A drone's camera head tilts between two brackets under the nose; this is the left one, seen from the front. Measure outward from the centre line, and aft and up from the tilt axis, in mm.
- Trunnion: Ø9, in two half-shells, ending 18 out. A Ø12 neck stops at 14.8 out. It turns 90° at 60°/s, and leads leave its hollow end and run aft.
- Drone's deck: underside 16 up; 1.4 mm screws come down at 17.5 out, 12.4 and 18 aft.
- Outer cover: meets the bracket at 19.2 out, walls 1.0 thick. One 1.4 mm screw holds it, driven aft from the front at 22.4 out, 6.6 up, head seated 5.7 ahead of the axis. A notch in the cover's aft wall, from the joint to 25 out and 7.6 to 11.2 up, lets the leads out.
- Load: 1 N in any direction in a hard landing.
- Dry use, no maintenance.
- 60,000 a year.

The bracket is half of a hollow housing: a Ø21 disc round the axis, with an arm running back and up to the deck. Its inner face is at 15 mm, 0.2 mm from the head's neck, and the hollow behind it leads the wires aft.

The bearing is a closed ring, bore Ø9.24 and 3 mm long. It slides over the trunnion from the side and so keeps the two half-shells together. At 1 N and a quarter turn, plain ABS on the trunnion is enough.

Under the deck stand two blocks with 1.1 mm holes, 4.6 mm deep, for the thread-forming screws. For the cover's screw a lug reaches out to 24.1 mm, past the joint, and a web ties it to the wall. Two small tabs 0.8 mm beyond the joint locate the cover.

It is moulded in ABS and drawn sideways. The holes from above and from the front lie across that draw, so each direction needs a slide.

The part in CadQuery (millimetres):

```python
"""Left camera bracket."""

import cadquery as cq

WALL = 1.0
DRAFT = 1
PLAY = 0.1
PILOT = {1.4: 1.1, 1.7: 1.3, 2: 1.55}  # for thread-forming screws
PILOT_DEPTH = 4.6
DECK = 45
TILT_Z = 29
TRUNNION_D = 9
TRUNNION_END = 18
HOUSING_R, HOUSING_X = 10.5, (15, 19.2, 27.1)
HOUSING_ARM = [(5.5, 8), (9, DECK - TILT_Z), (22, DECK - TILT_Z), (22, 6.5), (6, -8)]  # y, z
CAP_SCREW_X, CAP_SCREW_Z, CAP_SCREW_SEAT = 22.4, 6.6, -5.7
BRACKET_SCREWS = [(17.5, 12.4), (17.5, 18)]


def rect(x0, x1, y0, y1):
    return cq.Sketch().push([((x0 + x1) / 2, (y0 + y1) / 2)]).rect(x1 - x0, y1 - y0).reset()


def pad(sketch, start, end, draft=0):
    """Extrudes a sketch in (y, z) between two heights along x; it narrows towards the end by the draft."""
    prism = cq.Workplane("XY").placeSketch(sketch).extrude(abs(end - start), taper=draft)
    if end < start:
        prism = prism.mirror("XY")
    return prism.translate((0, 0, start)).rotate((0, 0, 0), (1, 1, 1), 120)


def housing_outline(inset):
    """The round housing and the arm that reaches back to the nose's underside."""
    arm = HOUSING_ARM[::-1]
    sketch = (
        cq.Sketch()
        .circle(HOUSING_R)
        .polygon(arm + arm[:1])
        .clean()
        .reset()
        .vertices()
        .fillet(2.2)
        .reset()
    )
    if inset:
        sketch = sketch.wires().offset(-inset, mode="i").reset()
    return sketch


inner, seam, _ = HOUSING_X
top = DECK - TILT_Z

part = pad(housing_outline(0), seam - 0.4, inner, 0.5).faces("<X").edges().chamfer(0.3)
part = part.union(pad(housing_outline(0), seam - 0.4, seam, 35))
part = part.cut(pad(housing_outline(WALL + 0.1), seam, inner + WALL, DRAFT))

# Bearing, screw blocks and the cap's lug
r = TRUNNION_D / 2 + 0.12
part = part.union(
    cq.Workplane("YZ", origin=(inner + WALL, 0, 0)).circle(r + 1).extrude(TRUNNION_END - inner - WALL)
)
bore = (
    cq.Workplane("XY")
    .polyline([(inner, 0), (inner, r + 0.3), (inner + 0.3, r), (seam, r), (seam, 0)])
    .close()
    .revolve(360, (0, 0, 0), (1, 0, 0))
)
part = part.cut(bore)

for x, y in BRACKET_SCREWS:
    part = part.union(
        pad(rect(y - 1.6, y + 1.6, top - PILOT_DEPTH - WALL, top - 0.5), inner + WALL, seam, 0.5)
    )
    part = part.union(pad(rect(y - 1.5, y + 1.5, top - 3, top - WALL - 0.2), seam, seam + 0.8))  # registers the cap
part = part.cut(
    cq.Workplane("XY", origin=(0, 0, top))
    .pushPoints(BRACKET_SCREWS)
    .circle(PILOT[1.4] / 2)
    .extrude(-PILOT_DEPTH)
)

cap_lug = (
    rect(CAP_SCREW_SEAT + WALL + PLAY, -0.6, CAP_SCREW_Z - 1.6, CAP_SCREW_Z + 1.6)
    .vertices()
    .fillet(0.4)
    .reset()
)
part = part.union(pad(cap_lug, inner + WALL, CAP_SCREW_X + 1.7, 0.5))
tie = rect(-HOUSING_R, -1, CAP_SCREW_Z + 0.4, HOUSING_R).circle(HOUSING_R - 0.5, mode="i")
part = part.union(pad(tie, inner + WALL, seam, 0.5))  # ties the lug to the wall
part = part.cut(
    cq.Workplane("XZ", origin=(0, -5, 0))
    .moveTo(CAP_SCREW_X, CAP_SCREW_Z)
    .circle(PILOT[1.4] / 2)
    .extrude(-6)
)

result = part.mirror("YZ")
```
